- Carries a touch display on a robot's lift carriage and lets it tip up when its lower edge meets something.
- Datum: the hinge axis, level and crosswise. Two carriage cheeks with outer faces 280 apart end 74 mm ahead of it; their top edge is 8 mm above it.
- Each cheek carries two shoulder screws, 6 mm thick and 4 long: one on the axis, one 54 ahead and 44.5 below. They are both hinge and end stops, for 12° of travel.
- Each cheek has an inductive sensor, 8 mm across, flush with its outer face, 66 ahead and 89 below. It sees metal within 2 mm, and must lose it early in the tipping.
- Display: VESA 100, M4, back face 84 ahead, centre 7 above the axis. With its housing it weighs about 2 kg. Its cable leaves at 70 to the right and 58.5 below.
- A round mast stands between the cheeks; its front reaches 43 mm ahead of the axis.
- 100 a year, visible.

The shape that reaches round two cheeks to a flat display is a U, so I cut it from 3 mm aluminium sheet, fold it twice and powder coat it. The hinge holes and slots are masked for that, since a coat of up to 0.1 mm a side would use up the hinge's 0.2 mm of play. The load is small: 2 kg about 100 mm ahead of the hinge, and the bracket's own 0.5 kg some 70 mm ahead, make 2.3 N m, or some 33 N in all on the lower screws.

The flanges run 0.5 mm outside the cheeks. That fits the 4 mm shoulders with 3 mm sheet, and lies well within the sensors' 2 mm. The back passes 7 mm in front of the cheeks' ends.

Each flange has a 6.2 mm hinge hole and a curved slot, 70 mm from the hinge, whose ends stop the travel at 0 and 12°. No further stops are needed.

The flanges end 4 mm below the sensors' centres, so they just cover them. After about 3.5° that edge has risen 4 mm and half of each sensor is bare. At 0.5 mm a sensor may still see the flange then; it is wholly bare only at about 8°. Where between the two it lets go must be tried on the first robot, and if that is too late, the flanges' lower edge must be cut higher at the sensors. Above the cheeks only the back continues, narrowing towards the upper VESA holes. A 20 mm hole passes the cable.

CAD program (CadQuery, mm):

```python
"""Screen bracket, drawn where it sits on the robot with the lift down: z = 0 is the ground, the hinge axis lies at y = 0, z = 652, and ahead is -y."""

import math
import cadquery as cq

CLEAR = {3: 3.4, 4: 4.5, 5: 5.5, 6: 6.6, 8: 9, 10: 11}
HINGE_SCREW = (6, 4, 5, 9, 10, 4.5)
MAST_R = 103
ARM_LOW = 555
ARM_TOP = 660
FINGER_ROOM = 25  # ISO 13854: room for a finger between the mast and each cheek
CHEEK_X = MAST_R + FINGER_ROOM
CHEEK_T = 12
CHEEK_RIM = 16
ARM_Z = (ARM_LOW + ARM_TOP) / 2
SCREEN_HINGE, SCREEN_STOP, SCREEN_SENSOR, SCREEN_TIP = (0, ARM_TOP - CHEEK_RIM / 2), (-54, ARM_Z), (-66, ARM_LOW + CHEEK_RIM / 2), 12  # 20 N under its lower edge tip the screen up, by that angle at most
BRACKET_END, BRACKET_LOW, BRACKET_GAP, HINGE_PLAY = SCREEN_HINGE[0] + 10, SCREEN_SENSOR[1] - 4, 0.5, 0.2  # the bracket's flanks just cover both sensors
SCREEN_Z = 659
SCREEN_BACK = -84
BRACKET_T = 3
VESA = 100

BRACKET_X = CHEEK_X + CHEEK_T + BRACKET_GAP + BRACKET_T / 2
SCREEN_CABLE = (70, ARM_Z - 14)


def bent_block(half_width, back, height, radius):
    """Block from that y to the bracket's end, with its two upright back edges rounded."""
    return (
        cq.Workplane("XY", origin=(0, back, BRACKET_LOW))
        .box(2 * half_width, BRACKET_END - back, height, centered=(True, False, False))
        .edges("|Z and <Y")
        .fillet(radius)
    )


def around_hinge(r, angle):
    return (SCREEN_HINGE[0] + r * math.cos(angle), SCREEN_HINGE[1] + r * math.sin(angle))


def make_screen_bracket():
    """It hangs on two shoulder screws, and rests on two more at the ends of its slots."""
    top, bore = SCREEN_Z + VESA / 2 + 14, HINGE_SCREW[0] + HINGE_PLAY
    reach, angle = math.dist(SCREEN_HINGE, SCREEN_STOP), math.atan2(SCREEN_STOP[1] - SCREEN_HINGE[1], SCREEN_STOP[0] - SCREEN_HINGE[0])
    short = HINGE_PLAY / reach

    # sheet bent with an inner radius of its thickness
    outside = bent_block(BRACKET_X + BRACKET_T / 2, SCREEN_BACK, top - BRACKET_LOW, 2 * BRACKET_T)
    inside = bent_block(BRACKET_X - BRACKET_T / 2, SCREEN_BACK + BRACKET_T, top - BRACKET_LOW, BRACKET_T)
    bracket = outside.cut(inside)

    # upper corners
    for s in (-1, 1):
        corner = (
            cq.Workplane("XZ")
            .polyline([(s * (BRACKET_X + 5), ARM_TOP), (s * (BRACKET_X + 5), top), (s * (VESA / 2 + 14), top), (s * (BRACKET_X - 16), ARM_TOP)])
            .close()
            .extrude(-SCREEN_BACK, both=True)
        )
        bracket = bracket.cut(corner)

    # screen screws and cable
    screws = (
        cq.Workplane("XZ", origin=(0, SCREEN_BACK, SCREEN_Z))
        .rarray(VESA, VESA, 2, 2)
        .circle(CLEAR[4] / 2)
        .extrude(-BRACKET_T)
    )
    cable = (
        cq.Workplane("XZ", origin=(0, SCREEN_BACK, 0))
        .center(*SCREEN_CABLE)
        .circle(20 / 2)
        .extrude(-BRACKET_T)
    )
    bracket = bracket.cut(screws).cut(cable)

    # hinge bores, and the slots that limit the swing
    hinge = (
        cq.Workplane("YZ")
        .center(*SCREEN_HINGE)
        .circle(bore / 2)
        .extrude(BRACKET_X + BRACKET_T, both=True)
    )
    start, end = angle + short, angle + math.radians(SCREEN_TIP) - short
    middle = (start + end) / 2
    outer, inner = reach + (bore + HINGE_PLAY) / 2, reach - (bore + HINGE_PLAY) / 2
    swing = (
        cq.Workplane("YZ")
        .moveTo(*around_hinge(outer, start))
        .threePointArc(around_hinge(outer, middle), around_hinge(outer, end))
        .tangentArcPoint(around_hinge(inner, end), relative=False)
        .threePointArc(around_hinge(inner, middle), around_hinge(inner, start))
        .tangentArcPoint(around_hinge(outer, start), relative=False)
        .close()
        .extrude(BRACKET_X + BRACKET_T, both=True)
    )
    return bracket.cut(hinge).cut(swing)


result = make_screen_bracket()
```
